This part carries one end of a pole-top disconnector's frame on the breaker's box. We need 600 a year, for years of rain.

Datum is the disconnector shaft's axis: x toward the box, z up, y outward from the end of the post beam.

- Box pad: face at x 92, 30 wide, with M10 threads at y -15, z -60 and -4.
- Post beam: a channel 70 wide and 25 deep that ends at y 0. The middle of its top face is at x -154, z -37, and the face rises 29° toward the box. At its end the top is cut back 4.5 mm, 8 mm deep, to clear the inside of a bend.
- Shaft bearing housing: 36 mm spigot on the datum.
- Stop pin: 12 mm, at x -49.9, z 2.6.
- Ball plunger: M24, at x 7.7, z -54.5, in a nut that is welded on outside.

A sector of 67 mm radius swings below the shaft, 6 to 12 mm inside y 0; keep its way free.

Three lines pull the posts with 250 N each, 227 mm above the beam, and half of that comes here. A 300 N pull on the 285 mm lever puts about 1.8 kN on the stop pin.

The part has to join a leaning beam, a bearing and a vertical pad, so I put all three seats on one folded 4 mm sheet of S355. It is laser-cut and bent, welded to beam, housing, stop pin and the plunger's nut, then hot-dip galvanised against the rain. The nut's thread is tapped clear of zinc afterwards.

The web stands against the beam's end. Three flanges point inward. The back one is 34 mm wide and covers the 30 mm pad. The sloping one, 28 mm wide, lies on the beam's top face, so the posts' pull reaches the web through a seat as well as through welds. The top one stiffens the free edge above the shaft. The two upper flanges each stop 3 mm short of their common corner, so they can be bent separately.

The holes for housing and plunger are cut flat, at 36.2 and 25 mm. The edges of the 11 mm bolt holes lie only 5.5 mm from a bend, which would pull them out of shape. They are drilled after bending, and so is the stop pin's hole.

CAD program (OpenSCAD, mm):

```openscad
// Far cheek. The shaft's axis lies at x -218, z 186, and y 0 is the web's outer face, 4 mm outside the end of the beam.

$fn = 96;
eps = 0.01;

SLIP = 0.2;  // the stop pin's play in its hole
CLEAR = 11;  // for M10
BOX_X = 104;
BOX_Y = 430;
ROOF = 220;
PAD = [22, 30, 102];
PAD_Z = 149;
PAD_BOLTS = [-23, 33];
PAD_Y = BOX_Y - PAD[1] / 2;
LEAN = 29;
POST_FOOT = [-372, 149];
SHAFT = [-218, 186];
SWING = 80;  // degrees that the shaft turns from closed to open
CHEEK_T = 4;
CHEEK_LOW = 108;
CHEEK_LIP = 28;
CHEEK_X = -BOX_X - PAD[0];
BEAM = [70, 25, 4];
STOP_D = 12;
STOP_R = 50;
STOP_ANGLE = 177;
DETENT = [24, 34, 15, 5.5];
DETENT_R = 55;
SECTOR_W = 24;
DETENT_ANGLE = STOP_ANGLE + asin((SECTOR_W + STOP_D) / 2 / STOP_R) + SWING;

function polar(centre, r, angle) = centre + r * [cos(angle), sin(angle)];

// A point of a piece that lies on centre, turned by angle.
function carried(centre, angle, point) =
    polar(polar(centre, point[0], angle), point[1], angle + 90);

DETENT_AT = polar(SHAFT, DETENT_R, DETENT_ANGLE);

nose = carried(POST_FOOT, LEAN, [-BEAM[0] / 2, CHEEK_T]);
slope = (ROOF - nose[1]) / sin(LEAN);
brow = polar(nose, slope, LEAN);
chin = polar(nose, (nose[1] - CHEEK_LOW) / cos(LEAN), LEAN - 90);
bend = 2 * CHEEK_T;
relief = 3;

// The section of a flange lip high, bent up from the sheet.
module folded(lip) {
    centre = [bend, bend];
    polygon(concat(
        [[bend + 1, 0]],
        [for (i = [0:24]) polar(centre, bend, 270 - i * 90 / 24)],
        [[0, lip], [CHEEK_T, lip]],
        [for (i = [0:24]) polar(centre, bend - CHEEK_T, 180 + i * 90 / 24)],
        [[bend + 1, CHEEK_T]]
    ));
}

// A flange that runs from start along way, with the sheet on its left.
module flange(start, way, length, lip) {
    translate(start)
        rotate(way)
            rotate([90, 0, 90])
                linear_extrude(length)
                    folded(lip);
}

module plate() {
    linear_extrude(CHEEK_T)
        difference() {
            polygon([
                chin,
                [CHEEK_X - bend, CHEEK_LOW],
                [CHEEK_X - bend, ROOF - bend],
                polar(brow, bend / cos(LEAN / 2), LEAN / 2 - 90),
                polar(nose, bend, LEAN - 90)
            ]);
            translate(SHAFT)
                circle(d = 36.2);
            translate(polar(SHAFT, STOP_R, STOP_ANGLE))
                circle(d = STOP_D + SLIP);
            translate(DETENT_AT)
                circle(d = DETENT[0] + 1);
        }
}

// The cheek lying flat: its outer face lies on z = 0, and its flanges point to +z.
module cheek() {
    difference() {
        union() {
            plate();
            flange([CHEEK_X, CHEEK_LOW], 90, PAD_Z + PAD[2] / 2 - CHEEK_LOW, PAD[1] + CHEEK_T);
            flange([CHEEK_X - bend, ROOF], 180, CHEEK_X - bend - brow[0] - relief, CHEEK_LIP);
            flange(polar(brow, -relief, LEAN), 180 + LEAN, slope - relief, CHEEK_LIP);
        }
        for (z = PAD_BOLTS)
            translate([CHEEK_X - CHEEK_T - eps, PAD_Z + z, BOX_Y + CHEEK_T - PAD_Y])
                rotate([0, 90, 0])
                    cylinder(d = CLEAR, h = CHEEK_T + 2 * eps);
    }
}

rotate([90, 0, 0])
    cheek();
```
